The fixed body of a robot-joint gearbox carries 162 internal teeth, in which a flexing 160-tooth cup (module 0.3, 51.18 mm over its teeth, which taper to 51.03 mm at the mouth, sprung out 0.28 mm) rolls with up to 165 N m. From the motor adapter's face as zero, the cup's teeth lie from -2.4 to 6 mm and its 49.7 mm wall runs to 22.9 mm; it enters from the output end, the adapter has a 63 mm recess 4 mm deep, the output bearing, at 20.5 mm, has a 56 mm recess 5 mm deep, with an O-ring in its mouth, and M3 screws down to 12 mm at 22.5° steps on a 64 mm circle, every fourth left out, and the robot frame has a 72 mm H7 bore. On an 82 mm circle, six M5 screws pass to the frame and six from the adapter, between them, end at 6.5 mm; the body holds grease; 2,000 a year.

The teeth carry 165 / 0.0254 = 6.5 kN, and they must run true to three pilots. One piece avoids a joint between them. Ductile iron suits both teeth and threads, and at 2,000 a year it is sand-cast, then turned.

The teeth are broached, with 51.8 mm roots. The 52.4 mm throat ahead of them lets the broach out and the cup in. Between teeth and throat the bore opens to 58 mm, as grease room round the flexing wall.

The pilots are 72 mm for the frame, 63 mm for the adapter and 56 mm for the bearing, each 0.02 mm under size. They are ground on a mandrel in the teeth. The rear pilot is 3.5 mm high and the bearing's 4.5 mm, so each stops 0.5 mm short of its recess's floor and the faces meet.

The flange is 93 mm across, which leaves 2.75 mm of iron outside its 5.5 mm holes, and 8 mm thick, for 6.5 mm of thread. An O-ring groove in its back keeps the grease in there; at the front the bearing's own O-ring does, round the 56 mm pilot.

The part in FreeCAD (millimetres):

```python
"""Housing."""

import math
import FreeCAD as App
import Part
from FreeCAD import Vector

EDGE = 0.3  # usual edge break
SEAM = 0.2  # edge break where two rings meet
LEAD = 0.5  # lead-in of pilots and bores
MOUTH = 0.2  # countersink of drilled and tapped holes, a side
POINT = 140  # of the carbide drills
PILOT_PLAY = 0.02  # comes off each ground pilot and spigot
PITCH = {2: 0.4, 2.5: 0.45, 3: 0.5, 4: 0.7, 5: 0.8, 6: 1}  # ISO coarse threads
RATIO = 80
CUP_TEETH = 2 * RATIO
RING_TEETH = CUP_TEETH + 2
MODULE, PRESSURE_ANGLE = 0.3, 20
SHIFT = 4.9  # the profile shift that brings the teeth out to the 50.8 pitch circle of size 20
WAVE = 0.28  # over the balls the cam pushes the cup's rim out so far on its long axis, and draws it in on the short one
MESH_Z = 6  # the teeth run from the cup's mouth to here
TOOTH_TAPER_Z = 3
RING_TIP_D, RING_ROOT_D = 51.1, 51.8  # stub teeth: the round cup's mouth enters freely, and the rest follows with 0.04 of spring
RING_EASING = {RING_TIP_D: 0.24, 51.22: 0.024, 51.34: 0, RING_ROOT_D: 0.008}  # on a gap's width, at each diameter
TOOTH_SWEEP = 0.014  # a tooth enters its gap on a curve, and needs so much more than its own width
FLANGE_D, FLANGE_T = 93, 8
MOUNT_PCD, MOUNT_N = 82, 6  # size 20 mounting face: six plain and six tapped holes in turn
MOUNT_HOLE_D, MOUNT_THREAD = 5.5, 5
PILOT_D, PILOT_Z, PILOT_ROOT_R = 72, 13, 0.5  # h7 register for the host's frame
NECK_D, SEAT_Z = 69.6, 20.5  # the output bearing sits on SEAT_Z
REAR_PILOT_D, REAR_PILOT_H = 63, 3.5  # centres the adapter, and so the motor and the cam
SPIGOT_D, SPIGOT_H = 56, 4.5  # centres the output bearing, and guides it for the last 3 mm as the teeth slide in
THROAT_D = 52.4  # lets the cup's teeth and the broach through
RELIEF_D, RELIEF_Z = 58, 19.5  # grease room round the flexing wall
REAR_ORING_D = 67
REAR_GROOVE_W, REAR_GROOVE_DEPTH = 2.7, 1.5
SCREW_PCD, SCREW_PLACES, SCREW_GROUPS = 64, 16, 4  # every fourth place is left out
SCREW_D = 3
SCREW_TAP_DEPTH, SCREW_DRILL_DEPTH = 9.5, 10.5
OUTPUT_BACK_Z = 25.5
BOSS_T = 3
BOSS_Z = OUTPUT_BACK_Z - BOSS_T  # the cup's floor
FLEX_W = 8
CAM_Z = -3
BALL_Z = CAM_Z + FLEX_W / 2
TOOTH_REACH = WAVE * (BOSS_Z - TOOTH_TAPER_Z) / (BOSS_Z - BALL_Z)  # how far the cam lifts the teeth where their taper begins


def polar(pcd, angle):
    return pcd / 2 * math.cos(math.radians(angle)), pcd / 2 * math.sin(math.radians(angle))


def spaced(count, start=0):
    return [start + 360 * k / count for k in range(count)]


SCREW_STEP = 360 / SCREW_PLACES
JOIN_HOLES = SCREW_PCD, spaced(SCREW_GROUPS, SCREW_STEP)
SCREW_HOLES = SCREW_PCD, [a + SCREW_STEP * k for a in JOIN_HOLES[1] for k in range(1, SCREW_PLACES // SCREW_GROUPS)]
MOUNT_PLAIN, MOUNT_TAPPED = (MOUNT_PCD, spaced(MOUNT_N)), (MOUNT_PCD, spaced(MOUNT_N, 180 / MOUNT_N))


def at(pattern, z):
    """The places of a hole pattern at height z."""
    return [Vector(*polar(pattern[0], a), z) for a in pattern[1]]


def contour(corners):
    """A closed half section with its corners broken, as (point, middle of the arc that leads there, or None).
    A corner is (diameter, z), (diameter, z, "C", chamfer) or (diameter, z, "R", radius)."""
    points, nodes = [Vector(c[0] / 2, 0, c[1]) for c in corners], []
    for k, (here, corner) in enumerate(zip(points, corners)):
        kind, size = corner[2:] or ("", 0)
        back, on = (points[k - 1] - here).normalize(), (points[(k + 1) % len(points)] - here).normalize()
        half = back.getAngle(on) / 2
        leg = size / math.tan(half) if kind == "R" else size
        nodes.append((here + back * leg, None))
        if kind:
            middle = here + (back + on).normalize() * (size / math.sin(half) - size) if kind == "R" else None
            nodes.append((here + on * leg, middle))
    return nodes


def half_section(corners):
    """The face that a turned piece is revolved from."""
    nodes = contour(corners)
    edges = []
    for (start, _), (end, middle) in zip([nodes[-1], *nodes], nodes):
        if middle is not None:
            edges.append(Part.Arc(start, middle, end).toShape())
        else:
            edges.append(Part.LineSegment(start, end).toShape())
    return Part.Face(Part.Wire(edges))


def turned(section):
    return section.revolve(Vector(0, 0, 0), Vector(0, 0, 1), 360)


def point_length(d):
    return d / 2 / math.tan(math.radians(POINT / 2))


def blind_hole(d, depth, drill_d, drill_depth, mouth=MOUTH):
    """The room of a tapped or fitted blind hole that goes down from z = 0, with countersink, drilled end and point."""
    top = [(d + 2 * mouth, 0), (d, -mouth)] if mouth else [(d, 0)]
    return turned(half_section([(0, 0), *top, (d, -depth), (drill_d, -depth), (drill_d, -drill_depth), (0, -drill_depth - point_length(drill_d))]))


def tapped_hole(d, depth, drill_depth, mouth=MOUTH):
    return blind_hole(d, depth, d - PITCH[d], drill_depth, mouth)


def sunk_hole(d, depth):
    """The room of a through hole that goes up from z = 0, countersunk at both ends."""
    return turned(half_section([(0, 0), (d + 2 * MOUTH, 0), (d, MOUTH), (d, depth - MOUTH), (d + 2 * MOUTH, depth), (0, depth)]))


def groove_section(bore, width, z, depth):
    """The half section of an O-ring's groove in a face that looks toward the motor."""
    return half_section([(bore, z), (bore + 2 * width, z), (bore + 2 * width, z + depth), (bore, z + depth)])


def tooth_width(d, shift=SHIFT):
    """Thickness of the cup's involute tooth at diameter d, without backlash."""
    hob = math.radians(PRESSURE_ANGLE)
    flank = math.acos(MODULE * CUP_TEETH * math.cos(hob) / d)
    return d * ((math.pi / 2 + 2 * shift * math.tan(hob)) / CUP_TEETH + math.tan(hob) - hob - math.tan(flank) + flank)


def tooth_outline(count, flank):
    """Corners of a toothed circle with a gap on +X, from a tooth's (diameter, width) going outward. Over so small a height the involute is straight."""
    return [polar(d, a + side * math.degrees(width / d)) for a in spaced(count, 180 / count) for side in (-1, 1) for d, width in flank[::-side]]


RING_GAPS = tooth_outline(RING_TEETH, [(d, tooth_width(d - 2 * TOOTH_REACH) + TOOTH_SWEEP + easing) for d, easing in RING_EASING.items()])
HOUSING_SECTION = {
    "mouth": (RING_TIP_D, -REAR_PILOT_H, "C", LEAD),
    "rear pilot": (REAR_PILOT_D - PILOT_PLAY, -REAR_PILOT_H, "C", LEAD),
    "rear pilot root": (REAR_PILOT_D - PILOT_PLAY, 0),
    "flange back": (FLANGE_D, 0, "C", EDGE),
    "flange front": (FLANGE_D, FLANGE_T, "C", EDGE),
    "pilot root": (PILOT_D - PILOT_PLAY, FLANGE_T, "R", PILOT_ROOT_R),
    "pilot": (PILOT_D - PILOT_PLAY, PILOT_Z),
    "neck": (NECK_D, PILOT_Z + (PILOT_D - NECK_D) / 2),
    "seat": (NECK_D, SEAT_Z, "C", SEAM),
    "spigot root": (SPIGOT_D - PILOT_PLAY, SEAT_Z),
    "spigot": (SPIGOT_D - PILOT_PLAY, SEAT_Z + SPIGOT_H, "C", EDGE),
    "throat": (THROAT_D, SEAT_Z + SPIGOT_H, "C", EDGE),
    "throat end": (THROAT_D, RELIEF_Z),
    "relief front": (RELIEF_D, RELIEF_Z - (RELIEF_D - THROAT_D) / 2),
    "relief back": (RELIEF_D, MESH_Z + (RELIEF_D - RING_TIP_D) / 2),
    "teeth": (RING_TIP_D, MESH_Z),
}

tapped = tapped_hole(SCREW_D, SCREW_TAP_DEPTH, SCREW_DRILL_DEPTH)
housing = turned(half_section([*HOUSING_SECTION.values()]))
housing = housing.rotated(Vector(0, 0, 0), Vector(0, 0, 1), 180 / RING_TEETH)  # the seam of the bore falls in a gap, and splits no tooth
housing = housing.cut(turned(groove_section(REAR_ORING_D, REAR_GROOVE_W, 0, REAR_GROOVE_DEPTH)))
for pattern, d in ((MOUNT_PLAIN, MOUNT_HOLE_D), (MOUNT_TAPPED, MOUNT_THREAD)):
    hole = sunk_hole(d, FLANGE_T)
    housing = housing.cut([hole.translated(place) for place in at(pattern, 0)])
housing = housing.cut([tapped.translated(place) for place in at(SCREW_HOLES, SEAT_Z)])
corners = [Vector(x, y, -REAR_PILOT_H) for x, y in RING_GAPS]  # circular spline
gaps = Part.Face(Part.makePolygon([*corners, corners[0]]))
housing = housing.cut(gaps.extrude(Vector(0, 0, REAR_PILOT_H + RELIEF_Z)))

result = housing
Part.show(result)
```
